If an electric cylinder overruns its home position, this part must stop the moving piston before metal meets metal.
- Its seat is a recess in the rear cap, 3 mm deep. The mouth is 43.1 mm across; at the floor, a groove 2 mm wide opens to 44.9 mm. The recess floor is the datum.
- A 20 mm ball screw turns through the middle. The part stands in the cylinder's barrel, which has a bore of 63 mm.
- The piston carries a flat plate, 62 mm across with a 22 mm hole. At home it is 22 mm from the datum, and it must travel 10 mm further before it touches.
- Loads: 7.5 kN held, and an estimated 30 J at full speed.
- It must stay in place without glue and be replaceable.
- Greasy, indoors. 500 a year, with no money for a mould.

The plate may first touch 12 mm above the floor, so I use all of that as length: 3 mm in the recess and 9 mm standing out.

Polyurethane takes this load and grease, and it is sold as tube of 1 3/4 x 1 inch. That gives 44.45 mm outside and 25.4 mm inside, clear of the screw at rest, and I only turn the foot. No mould is needed.

The ring has 1,045 mm² of section. At an assumed modulus of 30 MPa its stiffness is 30 x 1,045 / 12 = 2.6 kN/mm. So 7.5 kN presses it in 2.9 mm, 30 J takes 4.8 mm of the 9, and both together would take 8.5 mm. These are linear estimates: the ring fills the space round it at about 6 mm, where it also rubs on the turning screw, and then stiffens. So the overrun is to be tested, and the ring's bore looked at for damage afterwards.

A neck of 43.1 mm, 1.3 mm wide, leaves a 1.9 mm bead at the foot. The bead snaps behind the recess's lip, and a 0.8 mm chamfer leads it in.

The model, in build123d:

```python
"""Rear bumper."""

from build123d import *

BORE = 63
REAR_BUMPER = (44.45, 25.4, 12)
REAR_BUMPER_LIP = 43.1
BEAD_L, BEAD_LEAD, BUMPER_NECK_W = 1.9, 0.8, 1.3


def half_section(points):
    """A closed outline of (radius, z), to be revolved."""
    with BuildSketch(Plane.XZ) as section:
        with BuildLine():
            Polyline(*points, close=True)
        make_face()
    return section.sketch


def ring_section(outside, bore, z0, z1, c=0):
    """The half section of a ring or, with no bore, of a disc; c chamfers its edges."""
    ro, ri = outside / 2, bore / 2
    outer = [(ro - c, z0), (ro, z0 + c), (ro, z1 - c), (ro - c, z1)] if c else [(ro, z0), (ro, z1)]
    inner = [(ri + c, z1), (ri, z1 - c), (ri, z0 + c), (ri + c, z0)] if c and bore else [(ri, z1), (ri, z0)]
    return half_section(outer + inner)


def bumper(outside, bore, length, lip):
    with BuildPart() as ring:
        revolve(ring_section(outside, bore, 0, length), Axis.Z)
        chamfer(ring.edges().filter_by(GeomType.CIRCLE).group_by(Axis.Z)[0].sort_by(SortBy.RADIUS)[-1], BEAD_LEAD)
        revolve(ring_section(BORE, lip, BEAD_L, BEAD_L + BUMPER_NECK_W), Axis.Z, mode=Mode.SUBTRACT)
    return ring.part


result = bumper(*REAR_BUMPER, REAR_BUMPER_LIP)
```
